The lower rear wall of a hollow steel column is to be designed; twelve a year are needed.

Heights are from the top of the column's foot plate, which is 644 above the floor; widths are from the boom's centreline.
- The wall leans back 360 over its height of 1,156 and meets an upright wall there.
- One side plate has its inner face at −275. The other slopes inward from 566 at the foot to 275 at 984 up, then stands upright.
- The boom bends the column forward with 26 kN m, so this wall is in tension. The front wall is about 620 away.
- A cable bundle 50 thick enters from a terminal box behind, centred on 130 and ending 171 up. A fitter must get both hands in to tie it.
- An emergency stop box with four M4 screws on 50 × 90 is wired from inside and reached between 0.6 and 1.7 m above the floor.

The neighbours set the outline, so the choices are thickness and openings. The wall is laser cut from 12 mm S355 and welded in between the side plates.

The cable opening is 220 × 240 with 40 mm corners, centred on 130 and 400 up the slope. It sits just above the terminal box and takes two hands. At the opening's upper edge the wall is about 694 wide, so 474 remains beside it. The tension is 26 kN m / 0.62 m = 42 kN, and over 474 × 12 mm that is 7 MPa. Strength is no issue, and the thickness serves the column's stiffness.

The stop box goes at −200, away from the cable opening, and 780 up the slope. That is about 1.39 m above the floor. It has a 34 mm hole for its cable and four M4 threads straight in the plate, tapped in a jig, so no nuts are needed inside the column.

The model, in OpenSCAD:

```openscad
// Column lower rear, lying flat on its rear face: x from the boom's centreline, y up the slope from where the forward face meets the foot plate's top.

$fn = 96;

PLATE_T = 29;
WALL_T = 15;
DECK_TOP = 615;
JUNCTION_AT = [130, 560];
COLUMN_Z = DECK_TOP + PLATE_T;
COLUMN_HALF = 290;
COLUMN_LEAN = 360;
KNEE_Z = 1800;
FLARE_Z = 1630;
FLARE_U = 582;
SKIN_T = 12;
COLUMN_INSIDE = COLUMN_HALF - WALL_T;
LEAN = atan2(COLUMN_LEAN, KNEE_Z - COLUMN_Z);
FLARE = atan2(FLARE_U - COLUMN_HALF, FLARE_Z - COLUMN_Z);

// an emergency stop on the back of each column
COLUMN_STOP = [-200, 780];
STOP_SCREWS = [50, 90];
STOP_PORT = 34;
STOP_SCREW_D = 4;

WINDOW_AT = [JUNCTION_AT[0], 400];
WINDOW_SIZE = [220, 240];
WINDOW_R = 40;

eps = 0.1;

low = SKIN_T * tan(LEAN);
high = (KNEE_Z - COLUMN_Z) / cos(LEAN);
flare_foot = FLARE_U - WALL_T / cos(FLARE);
bend = (flare_foot - COLUMN_INSIDE) / tan(FLARE) / cos(LEAN);
outline = [
    [-COLUMN_INSIDE, low],
    [flare_foot - low * cos(LEAN) * tan(FLARE), low],
    [COLUMN_INSIDE, bend],
    [COLUMN_INSIDE, high],
    [-COLUMN_INSIDE, high]
];

function corners(size, centre = [0, 0]) =
    [for (i = [-1, 1], j = [-1, 1]) centre + [i * size[0] / 2, j * size[1] / 2]];

module rounded_rectangle(size, r) {
    offset(r = r)
        square([size[0] - 2 * r, size[1] - 2 * r], center = true);
}

difference() {
    linear_extrude(height = SKIN_T)
        polygon(outline);

    translate([WINDOW_AT[0], WINDOW_AT[1], -eps])
        linear_extrude(height = SKIN_T + 2 * eps)
            rounded_rectangle(WINDOW_SIZE, WINDOW_R);

    translate([COLUMN_STOP[0], COLUMN_STOP[1], -eps])
        cylinder(d = STOP_PORT, h = SKIN_T + 2 * eps);

    for (p = corners(STOP_SCREWS, COLUMN_STOP))
        translate([p[0], p[1], -eps])
            cylinder(d = STOP_SCREW_D, h = SKIN_T + 2 * eps);
}
```
